- Job: cover a satellite receiver and compass on a quadcopter's mast, and let their signals through.
- Need: 150 a year.
- Datum: the flat joint with the lower half, whose rim is 106 mm outside with a 2 mm wall.
- Fixing: three 2.9 mm tapping screws come up through the lower half, on a 40 mm radius at 90, 210 and 330 degrees. They reach 6.5 mm above the joint.
- Receiver: its patch antenna is 44 mm across and rises 5 mm above the joint on the centre line. Keep at least 5 mm of air over it.
- Loads: wind in flight and a hand that grips the housing.
- Surroundings: sun, light rain, up to 40 °C.

Signals have to pass, so the dome is plastic. At 150 a year I print it in PA12 and need no tool.

It is a 2 mm skin, 15 mm high, with a flat crown that runs out to the 106 mm rim in an ellipse. The inside of the crown is 13 mm above the joint, which leaves 8 mm of air over the antenna. A shallow round panel, 46 mm across and 0.6 deep, is sunk in the top; 1.4 mm of skin remains there.

Three 6.4 mm bosses take the screws. Each rises 11 mm and meets the curved skin over about 26 of its 32 mm², and still ends 0.2 mm under the outside. That patch is all that holds the boss: a screw tightened to 0.5 N m twists it with about 14 MPa, and printed PA12 shears at about 30. A boss of 10.2 mm would meet the skin only on its outer side, over about 12 mm², and the same screw would twist that crescent with about 50 MPa. The pilot holes are 2.3 mm wide and 8 deep, so a screw that reaches 6.5 mm cuts its own thread and doesn't bottom. The joint is a plain butt of the two rims, and by itself it would let rain creep in to the receiver. So a thin bead of neutral-curing silicone sealant goes round the rim before the screws go in. To open the housing again, take the screws out and slit the bead with a thin blade.

CAD program (CadQuery, mm):

```python
"""Puck dome."""

import math
import cadquery as cq


def polar(radius, degrees):
    return radius * math.cos(math.radians(degrees)), radius * math.sin(math.radians(degrees))


PUCK_D = 106
PUCK_H = 30
PUCK_PANEL_D, PUCK_PANEL_DEPTH = 46, 0.6
PUCK_SCREWS = [polar(40, a) for a in (90, 210, 330)]


def puck_half(inset):
    """Half the puck's section: a flat crown that runs out in an ellipse."""
    r, h, flat = PUCK_D / 2 - inset, PUCK_H / 2 - inset, 24
    return (
        cq.Workplane("XZ")
        .lineTo(r, 0)
        .ellipseArc(r - flat, h, 0, 90)
        .lineTo(0, h)
        .close()
    )


# its rim is sealed to the lower half with silicone
dome = puck_half(0).revolve(360, (0, 0, 0), (0, 1, 0))
dome = dome.cut(puck_half(2).revolve(360, (0, 0, 0), (0, 1, 0)))

panel = (
    cq.Workplane("XY", origin=(0, 0, PUCK_H / 2))
    .circle(PUCK_PANEL_D / 2)
    .extrude(-PUCK_PANEL_DEPTH)
)

# runs well into the skin, and ends 0.2 under its outside
posts = cq.Workplane("XY").pushPoints(PUCK_SCREWS).circle(3.2).extrude(11)
bores = cq.Workplane("XY").pushPoints(PUCK_SCREWS).circle(1.15).extrude(8)

result = dome.cut(panel).union(posts).cut(bores)
```
